Rear half of a fibre receptacle; it carries the fibre stub and is welded to an optical block once the light is aligned. Datum: the weld face; "ahead" is toward the plug.
- Stub: zirconia, Ø1.25 x 4.6, from 3.1 ahead to 1.5 behind. It takes 6 N from the plug and must not creep.
- A split sleeve, Ø1.62, floats over the stub's front and ends 1.6 ahead.
- The receptacle's front part has a bore of 2.4 JS7, from 3.5 to 2.3 ahead, and must grip.
- A rib in the housing lies 2.3 to 1.6 ahead, with an opening 2.8 wide.
- A V cradle takes Ø4.0 behind the rib; a spring presses on it with 26 N.
- 200,000 a year.

The weld calls for 304 stainless. The bush is turned from bar, its weld face is ground and the stub's seat is reamed, because both decide where the fibre points.

The stub sits in a Ø1.23 bore, 0.02 tight at nominal size, over the 1.5 length of the flange. Ahead of it the bore opens to Ø1.7, which leaves the split sleeve 0.04 all round. The stub's seat is reamed to H7, 0 to +0.010, so that the ground stub stays about 0.01 to 0.02 tight and does not creep.

The neck is Ø2.42 and 2.0 long. It passes through the rib's opening and is pressed into the front part, 0.02 tight at nominal size, with a lead-in of 0.25. It is held to js7, ±0.005 like the bore, so that the fit stays 0.01 to 0.03 tight. The Ø4.0 flange lies in the cradle under the spring. Its front edge is chamfered by 0.25, so that it finds its way behind the rib when the optics are laid in from above.

The model, in CadQuery:

```python
"""Receptacle bush. Its neck seats in the receptacle's front part and its flange holds the stub; the split sleeve floats in the chamber.
z = 0 is the neck's front end; z runs away from the plug, to the weld face at z = 3.5."""

import cadquery as cq

FERRULE_D = 1.25
COLLAR_D = 4.0
CHAMBER_D = 1.7
CHAMFER = 0.2
LEAD_IN = 0.25
STUB_PRESS = 0.02
BUSH_X, BUSH_D, PRESS = 3.8, 2.4, 0.02
NECK_END = 5.8
BLOCK_X = 7.3


def turned(profile):
    """Revolves a profile of (z, diameter) about z."""
    return (
        cq.Workplane("XZ")
        .polyline([(d / 2, z) for z, d in profile])
        .close()
        .revolve(360, (0, 0, 0), (0, 1, 0))
    )


length, neck, d, bore = BLOCK_X - BUSH_X, NECK_END - BUSH_X, BUSH_D + PRESS, FERRULE_D - STUB_PRESS
bush = turned([(0, d - CHAMFER), (LEAD_IN, d), (neck, d), (neck, COLLAR_D - 2 * LEAD_IN), (neck + LEAD_IN, COLLAR_D), (length, COLLAR_D),
               (length, bore), (neck, bore), (neck, CHAMBER_D), (0, CHAMBER_D)])

result = bush
```
